We need a cover over each rotor of a toy quadcopter, to keep ceilings and furniture off the blades. Four per aircraft, 400,000 a year.

Datum: the rotor's axis and the guard ring's top face; angles run anticlockwise from above, with 0° toward the fuselage. The propeller is 78 mm across and stays below -3.7 mm. An arm comes in from 0°, within 8° either way. Its tip rests at +8.5 mm on the axis and offers a 2 x 5 mm tapping screw from above. The arm's underside is at about +6.5 mm out to radius 30 mm and falls to +2.1 mm at 43 mm.

The ring has hooks clockwise of 60, 120, 180, 240 and 300°, each from 0.95 to 3.85° away. Their posts span radii of 42.4 to 43.3 mm. A lip reaches out to 44.3 mm, its underside at +0.9 mm.

The aircraft may press one cover against a ceiling with 1.7 N. A parent must be able to remove it with the arm in place.

The arm stays on, so the cage has to come out sideways from under it. That suggests a bayonet: five feet end in forks, open clockwise, which turn under the hooks' lips. Each fork is 0.8 mm high in a 0.9 mm gap. On three of them a 0.3 mm bump clicks behind the post, and the arm's screw then holds the hub to the arm, so that the cage can't slide out. The screw lies on the axis about which the cage turns, so only the bumps and the screw's friction keep it from turning back. With the screw out, it turns back 28° and slides free.

I mould it in polypropylene, which flexes over the bumps and gives in a knock. The dome draws straight up and down. Hoop and thin spokes are wires 1.2 mm thick, to stay light and leave the air free; the spokes are 1.2 mm wide, the hoop's straights 1.1 mm. Two wide spokes, 1 mm thick, at 120° and 240° join hub to hoop. Under the arm there is only a short thin spoke, from a radius of 23 mm outward, because the arm leaves no height nearer the hub.

The hub's boss is 4 mm across and ends nearly 8 mm above the propeller. How far the wires bend in a hard hit is to be tested.

The model, in build123d:

```python
"""Cage. The origin lies on the rotor's axis, 43.5 mm below the ring's top face; +x is 0 degrees."""

import functools
import math
from build123d import *

FINE_DRAFT = 0.6  # degrees, on the hub's boss
LEAD_IN = 0.3
TIP_PILOT = 1.6
CAGE_BOSS = 4.0
ARM_SEAT = 52  # the arm's tip lies on the cage's hub
RING_LOW = 36
RING_TOP = 43.5
CAGE_TOP, CAGE_T = 51.9, 1.0
CAGE_CROWN, CAGE_KNEE, CAGE_BEND = 150, 13.5, 26  # the crown's radius, the slope at which it bends down, and that bend's radius
CAGE_HUB, CAGE_BOSS_LOW = 5.3, 47.6
HOOP_R, WIRE_W, WIRE_T = 28.3, 1.2, 1.2
WIDE_AT, THIN_AT, THIN_FROM = (120, 240), (60, 180, 300), 23
RESTING_AT = 0  # the thin spoke under the arm only rests on the ring
WIDE_PLAN = [(0, 3), (30, 1.7), (34, 2.2), (42.8, 5.6)]  # radius, half width
DIMPLE_R = 36.5
HOOK_IN = 42.4
HOOK_OUT = 43.3
HOOK_PLAY = 0.1
HOOK_FROM, HOOK_SWEEP = 0.95, 2.9  # degrees from the spoke
FORK_IN, FORK_OUT, FORK_H, FORK_SPINE, FORK_WIDE = 41.5, 44.5, 0.8, 0.8, 7.6  # radii, height, half angles of the spine and of a wide spoke's end
DETENT_AT, DETENT_D, DETENT = 4.6, 1.2, 0.3
TOE_LEAD, TOE_RAMP = 0.45, 1.3  # the outer toe's lead-in: its depth, and its length in degrees


def tan(degrees):
    return math.tan(math.radians(degrees))


def polar(radius, degrees):
    return radius * math.cos(math.radians(degrees)), radius * math.sin(math.radians(degrees))


def level(z):
    return Plane.XY.offset(z)


def post(at, d, tip, root, draft=FINE_DRAFT):
    """A round boss or core pin, d across at the height tip, that grows by its draft toward the height root."""
    radii = d / 2, d / 2 + abs(root - tip) * tan(draft)
    place = Plane((*at, min(tip, root)))
    if not draft:
        return Solid.make_cylinder(d / 2, abs(root - tip), place)
    return Solid.make_cone(*(radii if tip < root else radii[::-1]), abs(root - tip), place)


def pilot(at, d, mouth, floor, draft=0.0):
    """A cored hole with a lead-in at its mouth."""
    way = math.copysign(1, floor - mouth)
    with BuildPart() as hole:
        with BuildSketch(Plane.XZ):
            Polygon((0, mouth), (d / 2 + LEAD_IN / 2, mouth), (d / 2, mouth + way * LEAD_IN), (d / 2 - abs(floor - mouth) * tan(draft), floor), (0, floor), align=None)
        revolve(axis=Axis.Z)
    return hole.part.moved(Location((*at, 0)))


def sector(section, start, end):
    """A section of radii and heights, swept about z between two angles."""
    with BuildPart() as swept:
        with BuildSketch(Plane.XZ.rotated((0, 0, start))):
            Polygon(*section, align=None)
        revolve(axis=Axis.Z, revolution_arc=end - start)
    return swept.part


def band(inner, outer, low, top):
    return [(inner, low), (outer, low), (outer, top), (inner, top)]


SPOKES = (*WIDE_AT, *THIN_AT)
FORK_TOP = RING_TOP + FORK_H


def crown(below):
    """All that lies more than that below the cage's top."""
    with BuildPart() as dome:
        with BuildSketch(Plane.XZ):
            with BuildLine():
                top = JernArc((0, CAGE_TOP - below), (1, 0), CAGE_CROWN - below, -CAGE_KNEE)
                bend = JernArc(top @ 1, top % 1, CAGE_BEND - below, -40)
                Polyline(bend @ 1, ((bend @ 1).X, RING_LOW), (0, RING_LOW), top @ 0)
            make_face()
        revolve(axis=Axis.Z)
    return dome.part


def fork(wide):
    """A spoke's foot on +x, open clockwise. The outer toe lies under the hook's lip; a thin spoke's inner toe clicks past the post."""
    inner, outer, tip = HOOK_IN - HOOK_PLAY, HOOK_OUT + HOOK_PLAY, -HOOK_FROM - HOOK_SWEEP
    with BuildPart() as foot:
        add(sector(band(FORK_IN, FORK_OUT, RING_TOP, FORK_TOP), -FORK_SPINE, FORK_SPINE))
        add(sector(band(outer, FORK_OUT, RING_TOP, FORK_TOP), tip, 0))
        with BuildSketch(level(RING_TOP)):  # the lead-in rides onto the post while the detent draws the fork inward
            Polygon(polar(HOOK_OUT, tip), polar(outer + TOE_LEAD, tip), polar(outer, tip + TOE_RAMP), align=None)
        extrude(amount=FORK_H, mode=Mode.SUBTRACT)
        if wide:
            add(sector(band(FORK_IN, inner, RING_TOP, FORK_TOP), -FORK_WIDE, 0))
            add(sector(band(FORK_IN, HOOK_OUT, RING_TOP, FORK_TOP), 0, FORK_WIDE))
        else:
            add(sector(band(FORK_IN, inner, RING_TOP, FORK_TOP), -DETENT_AT, 0))
            add(post(polar(HOOK_IN + DETENT - DETENT_D / 2, -DETENT_AT), DETENT_D, RING_TOP, FORK_TOP, draft=0))
    return foot.part


@functools.cache
def make_cage():
    with BuildPart() as dimple:
        with BuildSketch(level(RING_TOP)):
            with PolarLocations(DIMPLE_R, 2, WIDE_AT[0], 2 * (WIDE_AT[1] - WIDE_AT[0])):
                SlotOverall(3.6, 2.2)
        extrude(amount=CAGE_TOP - RING_TOP)
        add(crown(0.28), mode=Mode.SUBTRACT)
    with BuildPart() as wide:
        with BuildSketch(level(RING_TOP)):
            with PolarLocations(0, 2, WIDE_AT[0], 2 * (WIDE_AT[1] - WIDE_AT[0])):
                Polygon(*[(r, -half) for r, half in WIDE_PLAN], *reversed(WIDE_PLAN), align=None)
            Circle(HOOK_IN - 2 * HOOK_PLAY, mode=Mode.INTERSECT)
        extrude(amount=CAGE_TOP - RING_TOP + 1)
        add(crown(CAGE_T), mode=Mode.SUBTRACT)
    with BuildPart() as cage:
        with BuildSketch(level(RING_TOP)):
            RegularPolygon(HOOP_R + WIRE_W / 2, 8)
            RegularPolygon(HOOP_R - WIRE_W / 2, 8, mode=Mode.SUBTRACT)
            with Locations(*[Location((*polar((THIN_FROM + HOOK_OUT) / 2, angle), 0), angle) for angle in (RESTING_AT, *THIN_AT)]):
                SlotOverall(HOOK_OUT - THIN_FROM, WIRE_W)
        extrude(amount=CAGE_TOP - RING_TOP + 1)
        add(crown(WIRE_T), mode=Mode.SUBTRACT)
        add(wide.part)
        add(crown(0), mode=Mode.INTERSECT)
        add(dimple.part, mode=Mode.SUBTRACT)
        add(post((0, 0), 2 * CAGE_HUB, ARM_SEAT, ARM_SEAT - CAGE_T - 0.3, draft=0))
        add(post((0, 0), CAGE_BOSS, CAGE_BOSS_LOW, ARM_SEAT))
        add(pilot((0, 0), TIP_PILOT, ARM_SEAT, CAGE_BOSS_LOW), mode=Mode.SUBTRACT)
        add([fork(angle in WIDE_AT).rotate(Axis.Z, angle) for angle in SPOKES])
        add(sector(band(FORK_IN, HOOK_OUT, RING_TOP, FORK_TOP), RESTING_AT - FORK_SPINE, RESTING_AT + FORK_SPINE))
    return cage.part


result = make_cage()
```
